- Job: the domed upper half of a saucer-shaped guard for a 30 g indoor toy drone. It keeps hands off four propellers and lets their air in.
- Datum: the saucer's axis, and the top face of the lower rim as z = 0. That face runs from radius 53 to 55 mm.
- Propellers: 35 mm across, on the diagonals at radius 33, blades at z = -3.4. Fingers on top of the guard should stay 8 mm above them.
- Openings in the rim:
  - eight slots, 6.2° either side of 0, 90, 180 and 270°, 3.3 mm wide, radius 51.95 to 53.5; the bar on each slot's inner side ends at z = -1.2
  - four pockets at 0, 90, 180 and 270°, radius 53.8, 1.1 x 5.1 mm, 3.9 deep
  - four 1.1 mm holes on the diagonals, radius 53.8, 2.7 deep
- Must come off for blade changes.
- Falls of 1 m on any side, 0.29 J.
- Room: 125 mm across, 40 mm high.
- 200,000 a year.

The guard has to be light, open and hard to break, so it is a polypropylene lattice 0.75 mm thick. Four ribs 3.2 mm wide cross at the top and carry the load down to the rim. Rings and 0.75 mm ribs divide the rest. Over the blade tips, at radius 50.5, the skin's underside is 7.7 mm above the rim and about 11 mm above the blades.

At this volume it is injection moulded. All windows run straight along the axis, so two mould halves meet in them and no slides are needed. The hooks' barbs face inward under open windows, where the upper half can form their shoulders.

Eight hooks, 3 x 0.9 mm, catch 0.55 mm under the bars. Over 4.75 mm of leg that strains them 3.3 %, which polypropylene stands at every blade change. Four tongues reach 3.7 mm down and the hooks 3.0 mm, so the tongues guide first. Four 1 mm pegs locate the diagonals. The band has eight slots between its tabs.

The model, in FreeCAD:

```python
"""Upper cage. The origin lies on the saucer's axis, 29.8 mm below the brief's datum: the lower rim's top face is at z = SEAM_Z."""

import FreeCAD as App
import Part
from FreeCAD import Vector
from math import cos, pi, sin, sqrt

RADIUS = 55
HEIGHT = 60
SIDES = (0, 90, 180, 270)
SKIN = 0.75
DOME_CROWN_R = 30
DOME_KNEE = (12.5, 57.2)
DOME_SIDE_R = 22
DOME_FOOT_R = 20.2
DOME_FOOT_Z = 47.6
SAUCER_R = 46
SAUCER_CREST = 23
SEAM_Z = 29.8
BAND_PARTING_Z = 32.8
SLOT_TOP_Z = 32.5
SLOT_W = 19.8
BROAD_RIB = 3.2
THIN_RIB = 0.75
FLANGE_R = 52.4
WINDOW_CORNER = 0.8
BAYS = [(0, 11.2, ()), (13.1, 19.5, (45,)), (20.9, 27.7, (45,)), (28.7, 34.4, (45,)), (36, 44.1, (30, 60)), (45.8, FLANGE_R, (30, 60))]  # from, to, thin ribs
HOOK_SPREAD = 6.2
HOOK_ANGLES = [side + way * HOOK_SPREAD for side in SIDES for way in (-1, 1)]
HOOK_AT = 52
HOOK_W = 3
HOOK_T = 0.9
HOOK_ROOT_Z = 33.2
HOOK_TIP_Z = 26.8
BARB = 0.6
CATCH_Z = 28.6
CATCH_PLAY = 0.15
TONGUE_W = 4.8
TONGUE_T = 0.85
TONGUE_L = 3.7
PEG_AT = 53.8
PEG_D = 1
PEG_L = 1.5


def turned(shape, angle):
    return shape.rotated(Vector(0, 0, 0), Vector(0, 0, 1), angle)


def saucer_z(r, inset=0):
    return DOME_FOOT_Z - SAUCER_R + sqrt((SAUCER_R - inset) ** 2 - (r - SAUCER_CREST) ** 2)


def radius_arc(start, end, radius):
    """An arc in the XZ plane between two (x, z) points, bulging up and outwards."""
    dx, dz = end[0] - start[0], end[1] - start[1]
    chord = sqrt(dx ** 2 + dz ** 2)
    sagitta = radius - sqrt(radius ** 2 - (chord / 2) ** 2)
    middle = Vector((start[0] + end[0]) / 2 - dz / chord * sagitta, 0, (start[1] + end[1]) / 2 + dx / chord * sagitta)
    return Part.Arc(Vector(start[0], 0, start[1]), middle, Vector(end[0], 0, end[1])).toShape()


def cage_skin(inset, edge):
    """Dome and saucer in section, inset from the outside, from the axis out to the radius edge."""
    knee, foot = (DOME_KNEE[0] - inset * sin(pi / 6), DOME_KNEE[1] - inset * cos(pi / 6)), DOME_FOOT_R - inset * 0.65
    return [
        radius_arc((0, HEIGHT - inset), knee, DOME_CROWN_R - inset),
        radius_arc(knee, (foot, saucer_z(foot, inset)), DOME_SIDE_R - inset),
        radius_arc((foot, saucer_z(foot, inset)), (edge, saucer_z(edge, inset)), SAUCER_R - inset),
    ]


def cage_windows():
    height = HEIGHT + 1
    windows = []
    for inner, outer, ribs in BAYS:
        bay = Part.makeCylinder(outer, height)
        if inner:
            bay = bay.cut(Part.makeCylinder(inner, height))
        bars = []
        for angle, width in [(0, BROAD_RIB)] + [(a, THIN_RIB) for a in ribs]:
            bar = Part.makeBox(2 * RADIUS, width, height, Vector(-RADIUS, -width / 2, 0))
            bars += [turned(bar, angle), turned(bar, angle + 90)]
        bay = bay.cut(bars)
        for window in bay.Solids:
            corners = [e for e in window.Edges if e.BoundBox.ZLength > HEIGHT / 2]
            windows.append(window.makeFillet(WINDOW_CORNER, corners))
    return windows


def above_flange():
    """The space above the middle of the skin, over the hooks and tongues."""
    r = PEG_AT - 0.5
    z = saucer_z(r, SKIN / 2)
    normal = Vector(r - SAUCER_CREST, 0, z - DOME_FOOT_Z + SAUCER_R)
    block = Part.makeBox(20, 20, 20, Vector(-10, -10, 0))
    block.Placement = App.Placement(Vector(r, 0, z), App.Rotation(Vector(0, 0, 1), normal))
    return block


def prong(rows):
    """A ruled bar through rows of (height, inner radius, outer radius, width)."""
    sections = []
    for z, inner, outer, width in rows:
        corners = [
            Vector(inner, -width / 2, z),
            Vector(outer, -width / 2, z),
            Vector(outer, width / 2, z),
            Vector(inner, width / 2, z),
        ]
        sections.append(Part.makePolygon(corners + corners[:1]))
    return Part.makeLoft(sections, True, True)


def hook():
    """A leg behind the tab, tied to the band at its root. Its barb faces the centre; the head tapers on all sides, by 24 degrees at the barb."""
    shoulder, back, top = CATCH_Z - CATCH_PLAY, HOOK_AT + HOOK_T, saucer_z(HOOK_AT)
    head = prong([(HOOK_TIP_Z, HOOK_AT + 0.05, back - 0.2, HOOK_W - 1), (shoulder - 0.2, HOOK_AT - BARB, back, HOOK_W), (shoulder, HOOK_AT - BARB, back, HOOK_W)])
    leg = prong([(shoulder, HOOK_AT, back, HOOK_W), (top, HOOK_AT + 0.1, back + 0.1, HOOK_W + 0.2)])
    tie = prong([(HOOK_ROOT_Z, back - 0.1, RADIUS - SKIN / 2, HOOK_T), (top, back - 0.1, RADIUS - SKIN / 2, HOOK_T + 0.1)])
    return head.fuse(leg).fuse(tie).removeSplitter().cut(above_flange())


def tongue():
    """A pad on the tab, between two hooks. It runs on into the lower rim, finds it before the hooks do, and keeps it from being pinched off them."""
    inner, outer, tip = PEG_AT - TONGUE_T / 2, PEG_AT + TONGUE_T / 2, SEAM_Z - TONGUE_L
    pad = prong([(tip, inner + 0.25, outer - 0.25, TONGUE_W - 1.4), (tip + 0.8, inner + 0.03, outer - 0.03, TONGUE_W - 0.06), (SEAM_Z, inner, outer, TONGUE_W)])
    root = prong([(SEAM_Z, inner, RADIUS - SKIN / 2, TONGUE_W), (saucer_z(HOOK_AT), inner - 0.1, RADIUS - SKIN / 2, TONGUE_W + 0.2)])
    return pad.fuse(root).removeSplitter().cut(above_flange())


def make_upper_cage():
    shoulder, inside = RADIUS - 0.1, RADIUS - SKIN - 0.05
    outer_skin = cage_skin(0, shoulder)
    inner_skin = cage_skin(SKIN, inside - 0.05)
    axis = Part.LineSegment(Vector(0, 0, HEIGHT - SKIN), Vector(0, 0, HEIGHT)).toShape()
    band = Part.makePolygon([
        Vector(shoulder, 0, saucer_z(shoulder)),
        Vector(RADIUS, 0, BAND_PARTING_Z),
        Vector(RADIUS - 0.05, 0, SEAM_Z),
        Vector(inside + 0.03, 0, SEAM_Z),
        Vector(inside - 0.05, 0, saucer_z(inside - 0.05, SKIN)),
    ])
    profile = Part.Face(Part.Wire(outer_skin + band.Edges + inner_skin[::-1] + [axis]))
    cage = profile.revolve(Vector(0, 0, 0), Vector(0, 0, 1), 360)
    cage = cage.cut(cage_windows())

    # Eight slots in the band leave a tab at each side and on each diagonal
    slot = Part.makeBox(4, SLOT_W, 4, Vector(FLANGE_R, -SLOT_W / 2, SLOT_TOP_Z - 4))
    slot = slot.makeFillet(0.6, [e for e in slot.Edges if e.BoundBox.XLength > 2])
    cage = cage.cut([turned(slot, 22.5 + 45 * k) for k in range(8)])

    leg, pad = hook(), tongue()
    fittings = [turned(leg, a) for a in HOOK_ANGLES]
    fittings += [turned(pad, a) for a in SIDES]

    # A rib behind each diagonal tab ends in a locating peg
    rib = Part.makeCone(0.65, 0.75, saucer_z(PEG_AT, SKIN / 2) - SEAM_Z - 0.2, Vector(PEG_AT, 0, SEAM_Z))
    peg = Part.makeCone(PEG_D / 2 - 0.2, PEG_D / 2, PEG_L, Vector(PEG_AT, 0, SEAM_Z - PEG_L))
    rib = rib.fuse(peg)
    fittings += [turned(rib, 45 + a) for a in SIDES]

    return cage.multiFuse(fittings).removeSplitter()


result = make_upper_cage()
Part.show(result)
```
